A small junction box on a robot's elbow needs a lid that service staff can remove. Water and dust must stay out (IP54).

Datum: the centre of the box's open face; seen from outside, x points left and z up, in mm.

- Box mouth: 110 wide, 150 high.
- Two spacers with M5 threads end 3 mm in front of the rim, at (29, 63) and (−31, −51).
- Foam seal on the rim: 6 wide, 4.5 thick, to be squeezed to 3.
- A pilot lamp, 38 in diameter with a 12 mm threaded stem, must face forward. Its lead leaves the box's right wall at z = 33, so the lamp belongs just right of the box.
- Water runs down from above when the arm is level.
- 300 a year.

The lid spans two spacers and presses a foam seal, so it wants stiffness more than strength: 2 mm DC01 steel sheet, laser-cut, folded once and painted.

It is 157 mm square but off-centre. On the right it runs 46 mm past the box and carries the lamp there, at (−77, 33). The lamp's hole then lies outside the seal and cannot leak into the box. It is cut to 12.4 mm: paint narrows it by up to 0.2 mm, and at the stem's own 12 mm the lamp would jam.

The top edge is folded back toward the box with a 14 mm lip, 3 mm above the box's upper wall and overlapping it by 9 mm. Water from above runs off the lip and not into the seal's gap.

Two 5.5 mm holes meet the spacers, which set the foam's squeeze however hard the screws are tightened. These holes lie inside the seal, and water could creep past bare screws into the box, so each screw has an M5 bonded sealing washer under its head. The corners away from the two screws are pressed least; the water test must look there.

CAD program (CadQuery, mm):

```python
"""Box lid.

The centre of the box's open face lies at (155, 140.5, 15); x points left and z up, as in the brief, and y out of the box.
"""

import cadquery as cq

CLEAR = {2.5: 2.9, 3: 3.4, 4: 4.5, 5: 5.5, 6: 6.6, 8: 9, 10: 11, 12: 13.5, 16: 17.5}

CASE_HALF = 62
SHEET = 1.5
PILLAR = 80
LID_THICK = 2
BOX_PILLARS = [(184, 78), (124, -36)]
LID_X, LID_Z, LID_LIP, LAMP_AT, LAMP = (54, 211), (-62, 95), 14, (78, 48), (38, 4, 12, 8)

# Each screw has a bonded sealing washer under its head; the lamp's hole leaves room for paint
LID_HOLES = [(BOX_PILLARS, CLEAR[5]), ([LAMP_AT], LAMP[2] + 0.4)]
LID_Y = CASE_HALF + SHEET + PILLAR

face, (low, high) = LID_Y + LID_THICK, LID_Z
piece = (
    cq.Workplane("YZ", origin=(LID_X[0], 0, 0))
    .moveTo(LID_Y, low)
    .lineTo(face, low)
    .lineTo(face, high - 2 * LID_THICK)
    .tangentArcPoint((face - 2 * LID_THICK, high), relative=False)
    .lineTo(face - LID_LIP, high)
    .lineTo(face - LID_LIP, high - LID_THICK)
    .lineTo(LID_Y - LID_THICK, high - LID_THICK)
    .tangentArcPoint((LID_Y, high - 2 * LID_THICK), relative=False)
    .close()
    .extrude(LID_X[1] - LID_X[0])
)
for spots, diameter in LID_HOLES:
    holes = cq.Workplane("XZ", origin=(0, face, 0)).pushPoints(spots).circle(diameter / 2).extrude(LID_THICK)
    piece = piece.cut(holes)

result = piece
```
